Five lit keys for gloved fingers, 2,000 sets a year. Datum: the contact board's upper face at the middle of the key field; x across, y to the rear, z up; mm.

- Snap domes at (±61, ±11) and (0, 16), covered top at z 0.35. They snap at 3 N and close within 0.25.
- Lamps on the board, 8 beside each dome, must shine through the keys.
- Roof openings: 27.6 x 14.6 at the outer keys, the front pair slanted at the inner edge to about 18 wide in front; 42.6 x 14.6 in the middle. Key tops lie at z 15.3 at the datum and rise 3.5° to the rear.
- Housing bosses face down at z 5.6, at x ±28 and ±83, y 0. Board screws of 2.9 pass up into them.

A film covers the keys. The finger should feel the dome, with little added force.

Separate keys would need guides and could rattle, so I mould all five in one frame of green polycarbonate, which passes the lamps' light. The keys are hollow with 1.5 mm walls, and this leaves room for the light.

Each key hangs on two arms, 3 wide and 1.5 thick. A rear outer key's arms are 15.5 mm long and its dome lies 29 mm from their root. With a modulus of 2,300 MPa, 0.35 mm of travel costs about 0.2 N. The middle key's arms are shorter, 14 mm with the dome at 21, and cost nearly 0.5 N. Stress stays under 5 MPa.

A plunger 2.2 mm across ends 0.1 above each covered dome, so no dome is preloaded. Four posts, 4.1 mm long, stand on the board. Post ends and plunger tips come from the same mould half, so a shift between the halves doesn't change that gap.

The model, in build123d:

```python
"""Key cluster. Here z = 0 is the frame's underside, 4.1 above the board's upper face; x and y are the brief's."""

from math import copysign, radians, tan
from build123d import *

DRAFT = 1
TOP_Y = 240
TOP_Z = 185.5
TOP_SLOPE = 3.5
OVERLAY_T = 0.5
OVERLAY_SINK = 0.8
KEY_Y, KEY_Z, KEY_T, KEY_TOP, KEY_POST_H = 215, 172.5, 1.5, OVERLAY_T - OVERLAY_SINK, 4.1
KEY_X, KEY_ROW, KEY_SIZE, WIDE_KEY, WIDE_KEY_Y = 61, 11, (27, 14), (42, 14), 16
KEY_ROOT_X = 32
KEY_ROOT_Y = -5
KEY_GAP = 0.1
SPACER = (150, 48, 0.3)
CARRIER_T = 0.05
KEY_POSTS = [(x, 0) for x in (-83, -28, 28, 83)]
KEYS = {"up": (-KEY_X, KEY_ROW), "down": (-KEY_X, -KEY_ROW), "setting": (0, WIDE_KEY_Y),
        "start A": (KEY_X, KEY_ROW), "start B": (KEY_X, -KEY_ROW)}
KEY_BOARD = (176, 52)
KEYPAD = Plane(Location((0, TOP_Y, TOP_Z), (TOP_SLOPE, 0, 0)) * Pos(0, KEY_Y - TOP_Y))
CUT = Mode.SUBTRACT


def slope(angle):
    return tan(radians(angle))


def top_z(y):
    return TOP_Z + (y - TOP_Y) * slope(TOP_SLOPE)


def both(points):
    """The right half of an outline with its mirror image."""
    return points + [(-p[0], *p[1:]) for p in reversed(points) if p[0]]


def outline(points, radius=0, grow=0):
    """A polygon with round corners, grown all round; a third number is that corner's own radius."""
    corners = [Vector(p[:2]) for p in points]
    ways = [(b - a).normalized() for a, b in zip(corners, corners[1:] + corners)]
    grow *= copysign(1, sum(a.cross(b).Z for a, b in zip(corners, corners[1:] + corners)))
    turns = list(zip(ways[-1:] + ways, ways))
    corners = [c + (a + b).cross(Vector(0, 0, grow)) / (1 + a.dot(b)) for c, (a, b) in zip(corners, turns)]
    with BuildSketch() as s:
        Polygon(*corners, align=None)
        for p, corner, (a, b) in zip(points, corners, turns):
            if r := (*p, radius)[2]:
                fillet(s.vertices().sort_by_distance(corner)[0], r + grow * copysign(1, a.cross(b).Z))
    return s.sketch


def rect(x0, x1, y0, y1, radius=0):
    return outline([(x0, y0), (x1, y0), (x1, y1), (x0, y1)], radius)


def pad(width, height, radius=0, at=(0, 0)):
    return rect(at[0] - width / 2, at[0] + width / 2, at[1] - height / 2, at[1] + height / 2, radius)


def prism(sketch, start, end, plane=Plane.XY, taper=0):
    with BuildPart() as p:
        with BuildSketch(plane.offset(start)):
            add(sketch)
        extrude(amount=end - start, taper=taper)
    return p.part


def dots(points, d):
    with BuildSketch() as s:
        with Locations(*points):
            Circle(d / 2)
    return s.sketch


def pegs(points, d, start, end, plane=Plane.XY, taper=0):
    """Round bosses or holes, d across at their start."""
    return prism(dots(points, d), start, end, plane, taper)


def key_shapes(grow=0):
    """Five keys; the two in front lose their inner corner."""
    w, h = KEY_SIZE[0] / 2, KEY_SIZE[1] / 2
    with BuildSketch() as s:
        with Locations(KEYS["start A"]):
            add(outline(both([(w, -h), (w, h)]), 3, grow))
        with Locations(KEYS["start B"]):
            add(outline([(9 - w, -h), (w, -h), (w, h), (-w - 2, h)], 3, grow))
        mirror(about=Plane.YZ)
        add(pad(WIDE_KEY[0] + 2 * grow, WIDE_KEY[1] + 2 * grow, 3 + grow, KEYS["setting"]))
    return s.sketch


reach = KEY_X + KEY_SIZE[0] / 2 + 3
with BuildPart() as p:
    with BuildSketch():
        add(rect(-KEY_BOARD[0] / 2, KEY_BOARD[0] / 2, -26, 31, 3))
        add([rect(s * KEY_ROOT_X, s * reach, -21, 21, 1) for s in (-1, 1)] + [rect(-24, 24, KEY_ROOT_Y, 26, 1)], mode=CUT)
        for x, y in KEYS.values():
            for s in (-1, 1):
                add(rect(copysign(KEY_ROOT_X, x), x, y + 4 * s - 1.5, y + 4 * s + 1.5) if x else rect(12 * s, 15 * s, KEY_ROOT_Y, y))
    extrude(amount=KEY_T)
    for wall, mode in ((0, Mode.ADD), (KEY_T, CUT)):
        add(prism(key_shapes(-wall), 0, 18, taper=DRAFT) - prism(pad(200, 80), KEY_TOP - wall, 20, Plane(Pos(0, -KEY_Y, -KEY_Z) * KEYPAD.location)), mode=mode)
    for x, y in KEYS.values():  # plungers
        add(pegs([(x, y)], 2.2, SPACER[2] + CARRIER_T + KEY_GAP - KEY_POST_H, top_z(KEY_Y + y) - KEY_Z + KEY_TOP - KEY_T / 2, taper=-0.5))
    add(pegs(KEY_POSTS, 6.4, 0, -KEY_POST_H, taper=DRAFT))
    add(pegs(KEY_POSTS, 3.3, -KEY_POST_H, KEY_T), mode=CUT)

result = p.part
```
